- Closes the front of an underwater camera head, and holds its window and its camera module.
- Datum: the lens axis and the head's flat front face.
- The head is aluminium, 66 mm wide. Lamp units begin 22.3 mm above and below the axis, with their fronts level with the head's face.
- The opening to be sealed is 44 x 34 mm, with 6.5 mm corners.
- Four M2.5 threads in the head's face, 29 mm either side of the axis and 10 mm above and below it, take screws that reach 5.5 mm in.
- Window: a sapphire disc, 30 mm across and 2.5 mm thick.
- Camera module: it sits behind the window with its front level with the head's face. Its two ears, 1.5 mm thick, have holes 19.5 mm either side of the axis.
- Pressure: 1 bar from inside in the air test, and water from outside.
- The module must come out for repair without disturbing the lamps.
- 100 a year.

Window, seal and camera module all refer to one flat back face, so the plate is milled with their seats cut from that side. Aluminium 6061 is light on a moving head and matches its neighbour. Black anodising keeps the lamps from glinting round the lens.

The plate is 66 x 44 mm and stands 5 mm proud of the lamp units. Its edges end 0.3 mm short of theirs, so plate and lamps come off past each other. At 5 mm thick it takes a window seat 31 mm wide and 3 mm deep, with a 2 mm lip in front. Air pressure pushes the glued window against that lip; water pushes it off, with about 49 N over the 25 mm opening. The opening flares to 28 mm at the front.

An O-ring groove runs round the head's opening. Four M2.5 screws stand outside it and carry about 180 N at 1 bar, 45 N each. The module hangs on two blind M2 threads, so plate and camera come off together and no hole leaks.

The model, in build123d:

```python
"""Face plate. The origin is on the lens axis, 30 mm behind the head's front face; y runs to the rear and z up."""

from build123d import *

X, Y, Z = Vector(1, 0, 0), Vector(0, 1, 0), Vector(0, 0, 1)
CUT = Mode.SUBTRACT
PITCH = {2: 0.4, 2.5: 0.45, 3: 0.5, 4: 0.7, 5: 0.8, 6: 1, 8: 1.25, 12: 1.5}
CLEAR = {2: 2.4, 2.5: 2.9, 3: 3.4, 4: 4.5, 5: 5.5, 6: 6.6, 8: 9}
CAP_HEAD = {2: 3.8, 2.5: 4.5, 3: 5.5, 4: 7, 5: 8.5, 6: 10}
GROOVE_W = 2.4
GROOVE_H = 1.35
AXLE_PITCH = 145
AXLES = {"front": 0, "middle": AXLE_PITCH, "rear": 2 * AXLE_PITCH}
BAY = 33
BAY_R = 8.5
BAY_FRONT = -10
BAY_REAR = 375
GEAR_ROOM = 20.3
HUMP_ROOM = (-26, 26, 261, 376, 6.5)
TRAIN_MODULE = 1.25
TRAIN_TEETH = 29
TRANSFER_TEETH = 23
PINION_TEETH = 17
TRANSFER_Y = AXLES["rear"] + TRAIN_MODULE * (TRAIN_TEETH + TRANSFER_TEETH) / 2
PINION_Y = TRANSFER_Y + TRAIN_MODULE * (TRANSFER_TEETH + PINION_TEETH) / 2
HOUSING_ROOM = (-28, 28, 279.8, 386, 6.5)
SENSOR = (-91, 91, 144, 424, 28)
SENSOR_WALL = 15
MOTOR_ROOM = (68, 96, -13, 13, 6.5)
BELT_ROOM = (-15.5, 91, -15, 15, 14.5)
HEAD_W = 33
HEAD_FRONT = -30
BAND_H = 22
FACE_T = 5
ZOOM_ROOM = (-22, 22, -17, 17, 6.5)
ZOOM_EAR = 19.5
FACE_SCREWS = [(s * 29, t * 10) for s in (1, -1) for t in (1, -1)]


def at(origin, z=Z, x=None):
    return Location(Plane(origin=origin, x_dir=x, z_dir=z))


def on_y(y, points):
    return [(x, y, z) for x, z in points]


def rect(u0, u1, v0, v1, r=0):
    return [(u0, v0, r), (u1, v0, r), (u1, v1, r), (u0, v1, r)]


def grown(box, by):
    u0, u1, v0, v1, r = box
    return u0 - by, u1 + by, v0 - by, v1 + by, r + by


def outline(plane, corners):
    """A polygon; a third number rounds that corner."""
    with BuildSketch(plane) as sketch:
        Polygon(*[tuple(c[:2]) for c in corners], align=None)
        for u, v, r in (c for c in corners if len(c) > 2 and c[2]):
            fillet(sketch.vertices().sort_by_distance((u, v, 0))[0], r)
    return sketch.sketch


def across(way, level):
    """The sketch plane across an axis: (y, z), (x, z) or (x, y)."""
    return Plane(origin=way * level, x_dir=Y if way == X else X, z_dir=-Y if way == Y else way)


def prism(way, start, end, corners, mode=Mode.ADD):
    extrude(outline(across(way, start), corners), end - start, dir=way, mode=mode)


def rods(points, way, d, length, mode=Mode.ADD):
    with Locations(*[at(p, way) for p in points]):
        Cylinder(d / 2, length, align=(Align.CENTER, Align.CENTER, Align.MIN), mode=mode)


def holes(points, way, d, depth):
    rods(points, way, d, depth, CUT)


def cones(points, way, d, to_d):
    with Locations(*[at(p, way) for p in points]):
        Cone(d / 2, to_d / 2, (d - to_d) / 2, align=(Align.CENTER, Align.CENTER, Align.MIN), mode=CUT)


def tapped(points, way, m, reach, pitch=None):
    """Blind threads for screws that reach so far in."""
    pitch = pitch or PITCH[m]
    holes(points, way, m, reach + 1.6 * pitch)
    holes(points, way, m - pitch, reach + 3.3 * pitch)


def counterbored(points, way, m, sunk, through, d=None):
    holes(points, way, CLEAR[m], through)
    holes(points, way, d or CAP_HEAD[m] + 1, sunk)


def seal_groove(way, face, into, path):
    """An O-ring's groove along a rounded rectangle; into is +1 or -1 along the axis."""
    plane = across(way, face)
    band = outline(plane, rect(*grown(path, GROOVE_W / 2))) - outline(plane, rect(*grown(path, -GROOVE_W / 2)))
    extrude(band, GROOVE_H, dir=way * into, mode=CUT)


GEAR_POCKET = (-GEAR_ROOM, PINION_Y + 14, -GEAR_ROOM, GEAR_ROOM, GEAR_ROOM - 0.5)
SENSOR_ROOM = grown(SENSOR, -SENSOR_WALL)
SEAL_PATHS = {"Side cover": grown(GEAR_POCKET, 3), "Rear housing": grown(HUMP_ROOM, 2.4), "Lift cover": grown(HOUSING_ROOM, 2.4), "Sensor": grown(SENSOR_ROOM, 3),
              "Fork arm": grown(MOTOR_ROOM, 2.5), "Guard": grown(BELT_ROOM, 2.7), "Face plate": grown(ZOOM_ROOM, 2.3), "Belly": grown((-BAY, BAY, BAY_FRONT, BAY_REAR, BAY_R), 2.2)}

front = HEAD_FRONT - FACE_T
with BuildPart() as part:
    prism(Y, front, HEAD_FRONT, rect(-HEAD_W, HEAD_W, -BAND_H, BAND_H, 2))
    holes([(0, front, 0)], Y, 25, FACE_T)
    cones([(0, front, 0)], Y, 28, 25)
    holes([(0, HEAD_FRONT, 0)], -Y, 31, 3)
    seal_groove(Y, HEAD_FRONT, -1, SEAL_PATHS["Face plate"])
    counterbored(on_y(front, FACE_SCREWS), Y, 2.5, 2.5, FACE_T, 5)
    tapped([(s * ZOOM_EAR, HEAD_FRONT, 0) for s in (1, -1)], -Y, 2, 2.5)

result = part.part
```
